The jack's main cylinder guides a 55 mm piston, 31 mm long, through a stroke of 107 mm. Its seal lies 4 to 12 mm from the piston's rear end.

All depths count from the floor of the valve block's recess, where the piston starts. The recess is 60 mm wide for 9 mm, with a 59 x 2.5 mm O-ring in its wall at 3.6 mm, in a groove 64 mm wide, then threaded M64 x 1.5 up to 27 mm. At the front a nut closes the cylinder. It has an M58 x 1.5 thread, and its shoulder stops on the cylinder's end. From there it reaches 21 mm inside and ends in a plain nose, 54 mm wide and 4 mm long, which stops the piston.

A reservoir with an 85 mm bore surrounds the cylinder. Oil ahead of the piston must flow out into it, wherever the threads happen to stop. Pressure behind the piston is 78 MPa at rated load and 89 MPa at most. 2,000 a year.

Piston, stroke and nut add up to 159 mm. I take thick tube of toughened 42CrMo4, bore and thread it, and hone the bore.

The rear end butts metal to metal on the recess floor. A plain 59.95 mm pilot with a lead-in goes through the O-ring, and the M64 thread follows. The ring is only 59 mm wide inside, so a lead-in of 0.4 x 1.5 mm, which starts 59.15 mm wide, would let the turning edge cut it. I make the lead-in 0.7 x 2 mm, so that it starts at 58.55 mm and clears the ring by 0.2 mm all round. The ring begins 2.35 mm from the floor, so it still sits on the full pilot.

The outside is 66 mm, so the full wall is 5.5 mm. At 89 MPa the hoop stress there is 494 MPa, and about 590 in the short 64 mm neck just outside the block. I would rather stay under 500, but a thicker wall takes room from the oil.

Four 4 mm ports at 139 mm, a quarter turn apart, open into the relief round the nut's nose, so oil gets out at any angle. The seal gets no further than 119 mm and never crosses them. At the top stop the piston pulls on this section with 211 kN. About 670 mm² is left there, so 315 MPa.

A taper behind the front thread leads the piston's seal in.

The part in OpenSCAD (millimetres):

```openscad
// Cylinder. Its rear end butts on the block, metal to metal.

$fn = 96;

PLAY = 0.1;  // half of it comes off the pilot's diameter
BORE = 55;
STROKE = 107;
CYLINDER_D = 66;
CYLINDER_THREAD = 64;
RECESS = 12;
PILOT_D = 60;
PILOT_L = 9;
PISTON_L = 31;
NUT_THREAD = 58;
NUT_IN = 21;
SPIGOT_L = 15;
CYLINDER_L = PISTON_L + STROKE + NUT_IN;
PORT_D = 4;
PORT_Z = PISTON_L + STROKE + 1;

pilot = (PILOT_D - PLAY / 2) / 2;
collar = RECESS + SPIGOT_L + 2;
floor_z = PISTON_L + STROKE - 1.5;
rim = 0.9;  // chamfer on the thread and the collar
relief = (NUT_THREAD + 0.5) / 2;  // thread relief
eps = 0.01;

module body() {
    rotate_extrude()
        polygon([
            [0, 0],
            [pilot - 0.7, 0],  // starts narrower than the block's O-ring
            [pilot, 2],
            [pilot, PILOT_L + 1],
            [CYLINDER_THREAD / 2 - rim, PILOT_L + 1],
            [CYLINDER_THREAD / 2, PILOT_L + 1 + rim],
            [CYLINDER_THREAD / 2, collar],
            [CYLINDER_D / 2 - rim, collar],
            [CYLINDER_D / 2, collar + rim],
            [CYLINDER_D / 2, CYLINDER_L],
            [0, CYLINDER_L],
        ]);
}

module bore() {
    rotate_extrude()
        polygon([
            [0, -eps],
            [BORE / 2, -eps],
            [BORE / 2, floor_z - 2.5],
            [BORE / 2 + 0.75, floor_z],  // leads the seal in
            [relief, floor_z],
            [relief, floor_z + 5],
            [NUT_THREAD / 2, floor_z + 5],
            [NUT_THREAD / 2, CYLINDER_L + eps],
            [0, CYLINDER_L + eps],
        ]);
}

// open the rod side to the reservoir wherever the thread stops; the seal never reaches them
module ports() {
    for (angle = [45, 135])  // each drilling opens two opposite ports
        translate([0, 0, PORT_Z])
            rotate([90, 0, angle])
                cylinder(d = PORT_D, h = 2 * CYLINDER_D, center = true);
}

difference() {
    body();
    bore();
    ports();
}
```
